The cab of a motion simulator is bolted down through the hollow beams of the frame below it. Each M12 bolt crosses a steel box tube, 80 mm high with a 5 mm wall, from top to bottom. Something must fill that gap so that tightening the bolt doesn't draw the walls together.

The bolt stands upright. A cab tube lies on the beam's top face, and a locking nut, 18 mm across flats, bears underneath without a washer. Bolts stand in pairs 120 mm apart. The holes in cab and frame come from separate weldments, so allow the bolt at least 1 mm of sideways freedom each way.

The load reverses all day as the platform moves. Number needed: 80 a year.

A plain tube through the beam does this, welded in at both ends. I saw it from S235 tube, which welds readily to the steel beam.

Its length is the beam's full 80 mm, so cab tube and nut both press on the sleeve's ends and the bolt force runs straight through it. A standing weld bead would hold the cab tube off, so each weld goes into a 3 mm chamfer round the beam's hole and is ground flush.

The 14 mm bore leaves the M12 bolt 1 mm each way, yet the 18 mm nut still overlaps it all round. With 20 mm outside, the section is π/4 × (20² − 14²) = 160 mm². A strong M12 bolt at full tension could crush that, so I limit the tension to 25 kN: 25,000 / 160 = 156 MPa, well under the 235 of the steel. The nut's bearing face may be only 16.6 mm across. It then touches about 62 mm², which makes 400 MPa of surface pressure; a flat face of this steel bears about 490.

The part in FreeCAD (millimetres):

```python
"""Frame sleeve."""

import FreeCAD as App
import Part
from FreeCAD import Vector

SLEEVE = {10: (11, 18), 12: (14, 20)}  # welded into tubes that a bolt passes through
TIER = 80


def make_ring(bore, outer, width):
    ring = Part.makeCylinder(outer / 2, width)
    return ring.cut(Part.makeCylinder(bore / 2, width))


result = make_ring(*SLEEVE[12], TIER)
Part.show(result)
```
